The robot's mast has two posts of 30 x 30 mild steel tube with 2 mm walls. At three heights on each post a bolt passes right through from front to back. Two are M8 and hold the tray; one is M6 and holds a body cover. The post has Ø14 holes in both walls at each place.

Tightened, an M8 pulls with about 12 kN, which would dent the thin walls and let the joint go slack. We need a piece that carries this force from one face of the post to the other. The tray's plate and the cover's ribs lie flat on those faces, so nothing may stand proud. It must stay in place when the bolts are out. It sits indoors, under covers. 72 a year.

A plain tube between the two faces takes the clamp force past the walls. It is turned from S235, which welds to the post and so cannot fall out or turn.

The bore is 9, for the M8, and the M6 uses the same piece. Outside it is 13.9, to slide into the Ø14 holes. That leaves 88 mm² of steel: 12,000 / 88 = 136 MPa, against a yield of 235. The length is 30, the width of the post.

Both outer edges have a 1.5 mm chamfer. In a 2 mm wall it forms a groove for the weld, so the bead can be dressed flush. The groove has to be filled: the bare ring at the tip is only 30 mm², and would see 400 MPa.

The part in FreeCAD (millimetres):

```python
"""Post sleeve. Keeps the bolts of tray and body cover from crushing the post; welded in at its chamfers, and dressed flush."""

import FreeCAD as App
import Part
from FreeCAD import Vector

CLEAR = {3: 3.4, 4: 4.5, 5: 5.5, 6: 6.6, 8: 9}  # ISO 273 clearance holes
POST = 30
POST_SLEEVE, WELD_CHAMFER = (14, CLEAR[8], POST), 1.5


def sleeve(outer, inner, length):
    return Part.makeCylinder(outer / 2, length).cut(Part.makeCylinder(inner / 2, length))


outer, inner, length = POST_SLEEVE
spacer = sleeve(outer - 0.1, inner, length)
rims = [e for e in spacer.Edges if isinstance(e.Curve, Part.Circle) and e.Curve.Radius > (outer + inner) / 4]
spacer = spacer.makeChamfer(WELD_CHAMFER, rims)

result = spacer
Part.show(result)
```
